This piece closes one end of a hydraulic oil tank and holds that end down on its tray. The tank's body is an aluminium tube, 101.6 mm wide and 203.2 mm high with 3 mm walls, whose underside lies 8 mm above the tray. Two M6 screws come up through the tray 21 mm beyond the tube's end, 42 mm to each side of the middle. A drain fitting needs a 20 mm hole, centred 24 mm above the tray, and a flat seat for its 25 mm flange. The tank is vented and holds about 4 litres, some 5.5 kg in all, on rough slopes where bumps triple its weight. Four a year are wanted, and they must be oil-tight.

One folded sheet can be both lid and foot. I use 3.04 mm aluminium 5052, which folds well and welds to the tube. The wall is 101.6 mm wide and ends level with the tube's top, so the seam is an outside one that the torch can reach all round.

The foot folds outward by 30 mm, where its two 6.6 mm holes can be reached from above. With a 4 mm inside radius, the outside of the bend ends 7 mm above the tray. The tube starts at 8 mm, so it meets flat metal.

The drain hole's lower edge is 3 mm above the tank's floor, and the fitting's flange stays 4.5 mm clear of the bend for its weld. A little oil stays below the drain. Strength is no issue: half the tripled weight, 81 N at 18 mm, bends the foot at about 9 MPa.

The model, in FreeCAD:

```python
"""Tank end."""

import math

import FreeCAD as App
import Part
from FreeCAD import Vector

SHEET = 3.04
BEND_R = 4
CLEARANCE = {3: 3.4, 4: 4.5, 5: 5.5, 6: 6.6, 8: 9, 10: 11, 12: 13.5}
TANK_L = 220
TANK_W = 101.6
TANK_H = 203.2
TANK_LIFT = 8
TANK_FOOT = 30
TANK_SCREWS = [(x, y) for x in (-131, 131) for y in (-42, 42)]
DRAIN_H = 24
DRAIN_HOLE = 20
RIGHT = Vector(1, 0, 0)
UP = Vector(0, 0, 1)


def bores(shape, d, places, direction, depth=30):
    """Holes through a wall of the part that is open, each centred on its place."""
    return shape.cut([Part.makeCylinder(d / 2, depth, p - direction * (depth / 2), direction) for p in places])


hole = DRAIN_HOLE
height = DRAIN_H

# Section of the folded sheet, with both bend arcs about the same centre
y = -TANK_W / 2
top = TANK_LIFT + TANK_H
bend = BEND_R + SHEET
outer_mid = bend - bend * math.sqrt(0.5)
inner_mid = bend - BEND_R * math.sqrt(0.5)

a = Vector(0, y, top)
b = Vector(0, y, bend)
c = Vector(bend, y, 0)
d = Vector(TANK_FOOT, y, 0)
e = Vector(TANK_FOOT, y, SHEET)
f = Vector(bend, y, SHEET)
g = Vector(SHEET, y, bend)
h = Vector(SHEET, y, top)

section = Part.Wire([
    Part.LineSegment(a, b).toShape(),
    Part.Arc(b, Vector(outer_mid, y, outer_mid), c).toShape(),
    Part.LineSegment(c, d).toShape(),
    Part.LineSegment(d, e).toShape(),
    Part.LineSegment(e, f).toShape(),
    Part.Arc(f, Vector(inner_mid, y, inner_mid), g).toShape(),
    Part.LineSegment(g, h).toShape(),
    Part.LineSegment(h, a).toShape(),
])

end = Part.Face(section).extrude(Vector(0, TANK_W, 0))
end = bores(end, CLEARANCE[6], [Vector(sx - TANK_L / 2, sy, 0) for sx, sy in TANK_SCREWS if sx > 0], UP)
end = bores(end, hole, [Vector(0, 0, height)], RIGHT, 10)

result = end
Part.show(result)
```
